This is the left wall of an open rack for 25 film frames; 300 a year. Sizes in mm: x outward from the rack's centreline, y from mid-depth (front negative), z from the table.
- Frames: 305 over flats, 325 across round corners, 1.5 thick, pitch 6.3, first shelf z 12.5. Give 1 of play and at least 4 of support.
- Outer face x 158.4, depth 305, top z 205.
- Bridge: ends at x 145.9, 105 wide. Its tongue, 3 long at z 192 to 194, lifts this wall with 175 N. M4 threads: y ±29, z 199.
- Crossbars, 18 x 6: centred on y −31 and 129, z 6.5, ending at x 155.9. Upright M3 threads: x 152.15.
- Stop bar against x 145.9. M3 threads: y 87.7, z 14.9 and 159.8.
- Stacking pin 5 x 12, 5 proud: x 152.15, y 6. The rack below brings another.
- Washed in water.

The wall can be only 12.5 mm thick, and it must guide, carry and stack. I mill it from 6063-T6 bar, so that all the shelves come from one zero, and anodise it black.

Grooves 7.6 mm deep put their floors at x 153.5, which gives the 1 mm of play and 6.6 mm of shelf under a centred frame. They are 4.8 mm high, leaving 1.5 mm ribs. The rib ends are bevelled 5 mm. Each mouth flares 0.5 mm up and down over 25 mm, because a round rim first meets the rib at the bevel's inner end.

A 12 mm recess leaves an 11 mm band at the top, and the bridge's tongue lifts under that band. The crossbars bottom in mortises 10 mm deep and are screwed through a 3.5 mm lip, with countersunk heads clear of the table. Bridge and stop screws sink into the outer face. The pin sits in a 4.97 mm reamed hole; the socket below is 5.5 mm.

The model, in CadQuery:

```python
"""Left plate."""

from math import sqrt
import cadquery as cq

WIDTH, DEPTH, HEIGHT = 316.8, 305, 205
FRONT, REAR = -DEPTH / 2, DEPTH / 2
M4_CLEAR = 4.5
M4_CBORE = 8
M4_CBORE_DEPTH = 4.5
M3_CLEAR = 3.4
M3_CSINK = 7.3
FRAME_FLATS = 305
FRAME_D = 325
FRAME_PLAY = 2
SLOTS, PITCH, FIRST_SHELF, SLOT_W, SLOT_DEPTH = 25, 6.3, 12.5, 4.8, 7.6
SLOT_Z = [FIRST_SHELF + SLOT_W / 2 + i * PITCH for i in range(SLOTS)]
SPAN = FRAME_FLATS + FRAME_PLAY - 2 * SLOT_DEPTH
PLATE_T = (WIDTH - SPAN) / 2
LEAD_IN, OUTER_CHAMFER = 5, 1
FLARE, FLARE_L = 0.5, 25  # it runs well past the bevel, where a frame's round rim first meets a rib
RECESS_Z, RECESS_W = 188, 12  # wide groove under the top band
SCORE_DEPTH = 0.5  # vee line along the bottom band, level with the crossbars
STACK_PIN_PROUD = 5
STACK_PIN_Y = 6
STACK_PIN_L, PIN_HOLE, PIN_PILOT, PIN_PILOT_DEPTH = 12, 4.97, 4.8, 8  # ISO 2338 pin, pressed into a reamed hole
SOCKET_D, SOCKET_DEPTH = 5.5, 7  # takes the pin of the cassette below
STACK_PIN_IN = STACK_PIN_L - STACK_PIN_PROUD
BLOCK_Y = 29
AXIS_Z = 199  # bridge screws
BAR_W, BAR_T, BAR_R, BAR_Z, BAR_Y = 18, 6, 2.5, 6.5, (-31, 129)
MORTISE_DEPTH, MORTISE_PLAY = 10, 0.4  # the bars bottom in their mortises and are screwed from below
STOP_W = 10
STOP_T = 6
STOP_Y = sqrt((FRAME_D / 2) ** 2 - (SPAN / 2 - STOP_T) ** 2) + STOP_W / 2  # pushed home, a frame lies within the plates
STOP_SCREW_Z = (SLOT_Z[0], SLOT_Z[-2])  # both sides alike


def slot_outline(z):
    """A frame slot with its flared mouth, as (y, z) corners from the front of its shelf round to the front of its roof."""
    half = [(FRONT, SLOT_W / 2 + FLARE), (FRONT + FLARE_L, SLOT_W / 2), (REAR, SLOT_W / 2)]
    return [(y, z - w) for y, w in half] + [(y, z + w) for y, w in reversed(half)]


def side_plate():
    """The wall right-handed: rib tips on x = 0, 145.9 from the rack's centreline, outer face on x = PLATE_T.

    The last line mirrors it into the left wall, whose outer face is on x = -PLATE_T.
    """
    outside = cq.Workplane("YZ", origin=(PLATE_T, 0, 0))
    # local x runs along the plate's y
    below = cq.Workplane(cq.Plane(origin=(PLATE_T / 2, 0, 0), xDir=(0, 1, 0), normal=(0, 0, -1)))
    top = cq.Workplane("XY", origin=(PLATE_T / 2, STACK_PIN_Y, HEIGHT))

    plate = (
        cq.Workplane("XY")
        .polyline([
            (LEAD_IN, FRONT),
            (PLATE_T - OUTER_CHAMFER, FRONT),
            (PLATE_T, FRONT + OUTER_CHAMFER),
            (PLATE_T, REAR),
            (0, REAR),
            (0, FRONT + LEAD_IN),
        ])
        .close()
        .extrude(HEIGHT)
    )

    slots = cq.Workplane("YZ")
    for z in SLOT_Z:
        slots = slots.polyline(slot_outline(z)).close()
    slots = slots.extrude(SLOT_DEPTH)
    recess = cq.Workplane("YZ").center(0, RECESS_Z).rect(DEPTH, RECESS_W).extrude(SLOT_DEPTH)
    score = cq.Workplane("XZ").center(0, BAR_Z).polygon(4, 2 * SCORE_DEPTH).extrude(DEPTH / 2, both=True)
    mortises = (
        cq.Workplane("YZ")
        .pushPoints([(y, BAR_Z + MORTISE_PLAY / 2) for y in BAR_Y])
        .rect(BAR_W + MORTISE_PLAY, BAR_T + MORTISE_PLAY)
        .extrude(MORTISE_DEPTH)
        .edges("|X")
        .fillet(BAR_R)
    )

    return (
        plate.cut(slots)
        .cut(recess)
        .cut(score)
        .cut(mortises)
        .copyWorkplane(outside)
        .pushPoints([(-BLOCK_Y, AXIS_Z), (BLOCK_Y, AXIS_Z)])
        .cboreHole(M4_CLEAR, M4_CBORE, M4_CBORE_DEPTH, PLATE_T)
        .copyWorkplane(outside)
        .pushPoints([(STOP_Y, z) for z in STOP_SCREW_Z])
        .cskHole(M3_CLEAR, M3_CSINK, 90, PLATE_T)
        .copyWorkplane(below)
        .pushPoints([(y, 0) for y in BAR_Y])
        .cskHole(M3_CLEAR, M3_CSINK, 90, BAR_Z)
        .copyWorkplane(below)
        .pushPoints([(STACK_PIN_Y, 0)])
        .hole(SOCKET_D, SOCKET_DEPTH)
        .copyWorkplane(top)
        .pushPoints([(0, 0)])
        .hole(PIN_HOLE, STACK_PIN_IN)
        .copyWorkplane(top)
        .pushPoints([(0, 0)])
        .hole(PIN_PILOT, PIN_PILOT_DEPTH)
    )


result = side_plate().mirror("YZ")
```
